- Closes the inner end of an electronics bay on a spraying drone, and ties the bay's floor to its deck.
- Datum: middle of the face away from the bay; x across, y into the bay, z up.
- Fits between two rails whose inner faces are at x = ±130.
- Floor and deck lie at z = -20 and +20. An M4 bolt passes through both at x = ±60, y = 6.
- In one of each machine's two bays, two 10 mm square battery posts stand against the datum face at x = ±89.5. Each is tapped M4 at z = ±12 and held by screws from the bay.
- The posts bring 150 N down in a hard landing.
- Spray and wash water reach the datum face; the bay must stay dry. A bead of sealant closes the seams with rails, floor and deck.
- Every gram counts in flight.
- 600 a year, two to a machine.

The piece is a bar 259.7 x 10 x 40 mm with little load, so the work is in taking weight out without opening the bay. It is sawn from 6061-T6 flat bar, milled and drilled in a jig. At 260 mm it would be exactly as long as the gap between the rails, and a bar sawn slightly long wouldn't go in. So the length is 259.7 ± 0.2 mm; the sealant fills the 0.1 to 0.5 mm that this leaves.

Five pockets, 32 mm high and 7.5 mm deep, are cut from the bay side. They remove about 42% of the metal and leave a closed 2.5 mm web toward the water. Their 7 mm corners let a 12 mm cutter run round.

The ribs between the pockets are where the screws need them. One 16 mm rib, from x = 50 to 66 on each side, holds the long upright bolt. Another, from x = 82 to 98 on each side, gives the post screws their full 10 mm of depth. Flanges 4 mm thick bear on floor and deck. All holes are 4.5 mm clearance, since the threads are in the posts and nuts. In the bay without posts, the four post holes still have to be plugged.

CAD program (FreeCAD, mm):

```python
"""Bulkhead."""

import FreeCAD as App
import Part
from FreeCAD import Vector


def both(points):
    """The points and their twins across x = 0."""
    return [(side * x, y) for x, y in points for side in (1, -1)]


def four(x, y):
    return both([(x, y), (x, -y)])


CLEAR = {3: 3.4, 4: 4.5, 5: 5.5, 6: 6.6, 8: 8.4}  # clearance holes
BOX = 40
RAIL_X = 150
BAY_Y = 232  # a bay's inner edge
INNER = RAIL_X - BOX / 2
BULKHEAD_T, BULKHEAD_BOLT = 10, (60, 238)
BULKHEAD_PLAY = 0.3  # between the rails, 0.2 more or less as sawn; sealant fills it
BULKHEAD_POCKETS, POCKET_H, POCKET_DEPTH, POCKET_R = [(0, 100), *both([(74, 16), (112, 28)])], 32, 7.5, 7
PAIR_Z = 12
POST_X = 89.5
Y = Vector(0, 1, 0)
Z = Vector(0, 0, 1)


def hole(at, way, d, depth):
    """A drilled hole."""
    return Part.makeCylinder(d / 2, depth, at, way)


def upright_holes(points, d=CLEAR[4]):
    return [hole(Vector(x, y, BOX / 2), -Z, d, BOX) for x, y in points]


def post_screw_holes(y, thick):
    return [hole(Vector(x, y, z), -Y, CLEAR[4], thick) for x, z in four(POST_X, PAIR_Z)]


def bulkhead_holes():
    return upright_holes(both([(BULKHEAD_BOLT[0], BULKHEAD_BOLT[1] - BAY_Y)])) + post_screw_holes(BULKHEAD_T, BULKHEAD_T)


def pocket(x, length):
    block = Part.makeBox(length, POCKET_DEPTH, POCKET_H,
                         Vector(x - length / 2, BULKHEAD_T - POCKET_DEPTH, -POCKET_H / 2))
    corners = [e for e in block.Edges if e.BoundBox.YLength > POCKET_DEPTH / 2]
    return block.makeFillet(POCKET_R, corners)


width = 2 * INNER - BULKHEAD_PLAY
part = Part.makeBox(width, BULKHEAD_T, BOX, Vector(-width / 2, 0, -BOX / 2))
part = part.cut([pocket(x, length) for x, length in BULKHEAD_POCKETS])
part = part.cut(bulkhead_holes())

result = part.removeSplitter()
Part.show(result)
```
